One bar moves all twelve pistons of a pipette through 18.5 mm, and the end pistons may not lag the centre by more than 0.1 mm when each drags with 0.5 N. Heights count from the bar's piston seats: 3 mm pistons at 9 mm pitch have heads 4.2 mm across and 1.6 mm high, two sprung strips that press the heads must lie at 1.35 and take screws at x = 9, 27 and 45, y = 4.2 and their mirror points through the centre, and the driving rod stands in the middle on a 6 x 4.4 mm oblong foot, 0.8 mm deep. A 3.985 mm shaft at y = 10.6 guides the bar and is free from -45.7 to +4.7 at the top of the stroke. There is room for 110 mm of length, 13.4 mm of width and 12 mm of depth, apart from the guide; it is autoclaved at 121 °C, and 3,000 a year are needed.

Level travel is the whole task, so the guide comes first. Of the 50.4 mm of free shaft the stroke takes 18.5, and a sleeve 30.5 mm long uses nearly all of the 31.9 mm left. It is reamed to 4.0 mm after moulding, which leaves 0.015 mm of play, and the end pistons can tilt by 0.015 / 30.5 x 49.5 = 0.024 mm.

The rest is stiffness. I mould the bar in PEI, which bears the steam, as a channel open below: 105 x 12.4 x 10 mm, with a 2 mm floor and walls of 1.1 to 1.3 mm. Its second moment is about 400 mm⁴, so twelve drags of 0.5 N bend the ends by some 0.04 mm. With the tilt that makes 0.065 mm.

Piston holes are 3.3 mm, so that each piston finds its own centre. Low rails, 1.35 mm high, carry the strips beside the heads, over bosses for their screws. An oblong recess keys the rod's foot, and a screw from below holds it.

The model, in CadQuery:

```python
"""Piston bar. A channel whose top is z = 0, kept level by a long, greased sleeve on the guide shaft"""

from math import radians, tan
import cadquery as cq

SIDES = (-1, 1)
RIB_DRAFT = 0.6
PILOT = 1.8
CLEAR = 2.5
BOSS = 4.6
CHANNELS, PITCH = 12, 9
CHANNEL_X = [(i - (CHANNELS - 1) / 2) * PITCH for i in range(CHANNELS)]
PISTON_D = 3
PISTON_HEAD_T = 1.6
BAR_W, BAR_D, BAR_H, BAR_TOP = 105, 12.4, 10, 74.5
CLIP_SET = 0.25
CLIP_Y = 4.2
CLIP_BOSS = 5
CLIP_SCREW_X = (PITCH, 3 * PITCH, 5 * PITCH)
GUIDE_D = 4
GUIDE_Y = 10.6
SLEEVE_D, SLEEVE_L, SLEEVE_TOP = 7, 30.5, 78.4
PUSHROD_W = 6
PUSHROD_T = 4.4
PUSHROD_SEAT = 0.8


def lean(length, angle=RIB_DRAFT):
    return abs(length) * tan(radians(angle))


def posts(places, d, tip, root):
    """Drafted bosses or holes along z at each (x, y), d across at the tip."""
    cone = cq.Solid.makeCone(d / 2, d / 2 + lean(root - tip), root - tip, cq.Vector(0, 0, tip))
    return cq.Workplane("XY").pushPoints(places).eachpoint(lambda loc: cone.moved(loc))


def holes(places, d, z0, z1):
    return cq.Workplane("XY", origin=(0, 0, z0)).pushPoints(places).circle(d / 2).extrude(z1 - z0)


def clip_screws():
    return [(s * x, s * CLIP_Y) for s in SIDES for x in CLIP_SCREW_X]


rail = PISTON_HEAD_T - CLIP_SET
base = cq.Workplane("XY", origin=(0, 0, -BAR_H))

pocket = (
    base.placeSketch(cq.Sketch().rect(BAR_W - 2 * 1.1, BAR_D - 2 * 1.3).vertices().fillet(0.6))
    .extrude(BAR_H - 2, taper=RIB_DRAFT)
    .cut(posts(clip_screws(), BOSS - 0.3, -CLIP_BOSS, 0))
)

outline = (
    cq.Sketch()
    .rect(BAR_W, BAR_D)
    .vertices()
    .fillet(1)
    .reset()
    .push([(0, GUIDE_Y / 2)])
    .rect(GUIDE_D, GUIDE_Y)
    .reset()
    .clean()
)

top, bottom = SLEEVE_TOP - BAR_TOP, SLEEVE_TOP - SLEEVE_L - BAR_TOP
sleeve = (
    cq.Workplane("XZ", origin=(0, GUIDE_Y, 0))
    .polyline([
        (0, bottom),
        (SLEEVE_D / 2 - lean(bottom + BAR_H), bottom),
        (SLEEVE_D / 2, -BAR_H),
        (SLEEVE_D / 2 - lean(top + BAR_H), top),
        (0, top),
    ])
    .close()
    .revolve(360, (0, 0, 0), (0, 1, 0))
)

pushrod_seat = (
    cq.Workplane("XY")
    .slot2D(PUSHROD_W + 0.1, PUSHROD_T + 0.1, 90)
    .extrude(-PUSHROD_SEAT)
)

# rails under the clips
rails = (
    cq.Workplane("XY")
    .pushPoints([(s * (BAR_W / 4 + 0.5), s * (CLIP_Y + 0.1)) for s in SIDES])
    .box(BAR_W / 2 - 4, 3.4, rail, centered=(True, True, False))
)

bar = (
    base.placeSketch(outline)
    .extrude(BAR_H, taper=RIB_DRAFT)
    .union(sleeve)
    .cut(pocket)
    .cut(pushrod_seat)
    .union(rails)
    .cut(holes([(x, 0) for x in CHANNEL_X], PISTON_D + 0.3, -2, 0))
    .cut(holes([(0, 0)], CLEAR, -2, 0))
    .cut(posts(clip_screws(), PILOT - 0.1, -CLIP_BOSS, rail))
    .cut(holes([(0, GUIDE_Y)], GUIDE_D, -SLEEVE_L, SLEEVE_L))
)

result = bar
```
